- Top cover over the copper bars and contactors of a 4U rack power unit, from y 104 to the back. Warm air should rise through it whenever the rack space above is free.
- Datum: x from the centre line, y from the unit's front, z from the cover's top face.
- Sides: outer faces at x ±220, top edges at z -2, M3 threads at y 125 and 295, z -9.
- Rear panel: outer face at y 322.
- Front cover: level with this one, its edge at y 103.8. Two tongues, 85 mm wide and centred at x ±86, reach y 105.7.
- Earthed bolt heads below come up to z -3.4, and insulated 9.5 mm leads at -48 V to about z -2.
- The rack leaves 450 mm between its rails, screw heads included.
- Keep out a 12 mm finger. Visible when unpacked; 3,000 a year.

Only 3.4 mm separates the top face from the highest bolt heads, and about 2 mm from the highest leads, so the cover is a flat 1 mm sheet with no ribs below it. Its stiffness comes from the edges: 15 mm skirts at the sides and back, and 7 mm lips at the front.

The front lip is in three pieces. The two 86 mm notches between them take the front cover's tongues with 0.5 mm a side, which lines the covers up and closes the gaps.

There are 2,321 hexagonal vents, 4.5 mm across flats with 1.05 mm webs, 407 cm² in all, around a solid patch of about 165 x 65 mm. Four side screws hold the cover.

The skirts stand 0.5 mm clear of the case: the side skirts are 441 mm apart inside, over sides that measure 440 mm, and the back skirt's inner face is at y 322.5. With no clearance, powder on the inner faces, at some 0.08 mm each, makes a fit that scrapes and jams; with it, 0.42 mm is left at each skirt for the bends' tolerance. With 2.8 mm a side for screw heads and washers, the width is 443 + 5.6 = 448.6 mm, still within the rack's 450 mm. The front cover's designer is asked to move its side skirts out by the same 0.5 mm, so that the seam shows no step.

It is DC01 steel, punched with cluster tools, bent and powder coated, because this face is seen. The screw seats are masked, so the screws earth the cover through bare metal.

The model, in build123d:

```python
"""Rear cover. Top face at z = 0; three lips at the front leave two notches."""

from build123d import *
from build123d.topology import SkipClean

W, D = 443, 323.5                           # over the skirts, 0.5 clear of sides and rear panel; in half mm, so that glued faces meet exactly
H = 177                                     # 4U
T = 1                                       # sheet
BEND = 2 * T                                # outside radius of every bend in it
SEAM, LIP, TONGUE_W, SKIRT = 104, 7, 86, 15
RIVET_HOLE = 3.3
COVER_SCREWS = [(y, H - 9) for y in (15, 92, 125, 295)]
VENT_AF, COLUMN, ROW = 4.5, 4.81, 5.55      # hexagonal vents and their pitches
VENT_Y, VENT_COLUMNS, VENT_ROWS = 114, 87, 32
PATCH_COLUMNS, PATCH_ROWS = (26, 60), (6.5, 18)
CLEAR = {3: 3.4, 4: 4.5, 5: 5.5, 6: 6.6, 8: 9}
BASED = (Align.CENTER, Align.CENTER, Align.MIN)
X, Y, Z = Vector(1, 0, 0), Vector(0, 1, 0), Vector(0, 0, 1)


def pins(places, way, d, length, mode=Mode.ADD):
    with Locations(*[Plane(at, z_dir=way).location for at in places]):
        Cylinder(d / 2, length, align=BASED, mode=mode)


def bores(places, way, d, depth):
    pins(places, way, d, depth, Mode.SUBTRACT)


def flange(corner, out, turn, width, height, t=T, punched=(), d=0):
    """A bend of radius t with its leg; corner is where the two outer faces meet."""
    with BuildPart() as p:
        with BuildSketch(Plane(corner, out, out.cross(turn))):
            with BuildLine():
                Line((-2 * t, t), (-2 * t, 0))
                RadiusArc((-2 * t, 0), (0, 2 * t), -2 * t)
                Polyline((0, 2 * t), (0, height), (-t, height), (-t, 2 * t))
                RadiusArc((-t, 2 * t), (-2 * t, t), t)
            make_face()
        extrude(amount=width / 2, both=True)
        if punched:
            bores(punched, -out, d, t)
    return p.part


def honeycomb(columns, rows):
    """Column, row and place of each vent; odd columns stand half a row off."""
    return [(i, j + i % 2 / 2, ((i - (columns - 1) / 2) * COLUMN, (j + i % 2 / 2) * ROW)) for i in range(columns) for j in range(rows - i % 2)]


def perforated(plane, x0, x1, y0, y1, vents, flanges, rivets=()):
    """A web under plane, drawn as one face with all its vents, and its flanges."""
    rim = Wire.make_polygon([(x0, y0), (x1, y0), (x1, y1), (x0, y1)])
    hexagon = [(VENT_AF / 3 ** 0.5 * X).rotate(Axis.Z, 60 * k) for k in range(6)]
    web = Face(rim, [Wire.make_polygon([corner + place for corner in hexagon]) for place in vents] + [Wire.make_circle(RIVET_HOLE / 2, Plane(Vector(place))) for place in rivets])
    with SkipClean():
        return Solid.extrude(web, -T * Z).locate(plane.location).fuse(*flanges.solids(), glue=True)


TOP_VENTS = [(x, y + VENT_Y) for i, j, (x, y) in honeycomb(VENT_COLUMNS, VENT_ROWS)
             if not (PATCH_COLUMNS[0] <= i <= PATCH_COLUMNS[1] and PATCH_ROWS[0] <= j <= PATCH_ROWS[1])]


def skirts(y0, y1):
    return [flange((s * W / 2, (y0 + y1) / 2, 0), s * X, -Z, y1 - y0, SKIRT, T, [(s * W / 2, y, z - H) for y, z in COVER_SCREWS if y0 < y < y1], CLEAR[3]) for s in (-1, 1)]


edge = W / 2 - BEND
outer_lip = edge - T - 1.5 * TONGUE_W
with BuildPart() as p:
    add([*skirts(SEAM + BEND, D - BEND), flange((0, D, 0), Y, -Z, 2 * (edge - T), SKIRT),
         flange((0, SEAM, 0), -Y, -Z, TONGUE_W, LIP),
         *[flange((s * (edge - T - outer_lip / 2), SEAM, 0), -Y, -Z, outer_lip, LIP) for s in (-1, 1)]])

result = perforated(Plane.XY, -edge, edge, SEAM + BEND, D - BEND, TOP_VENTS, p)
```
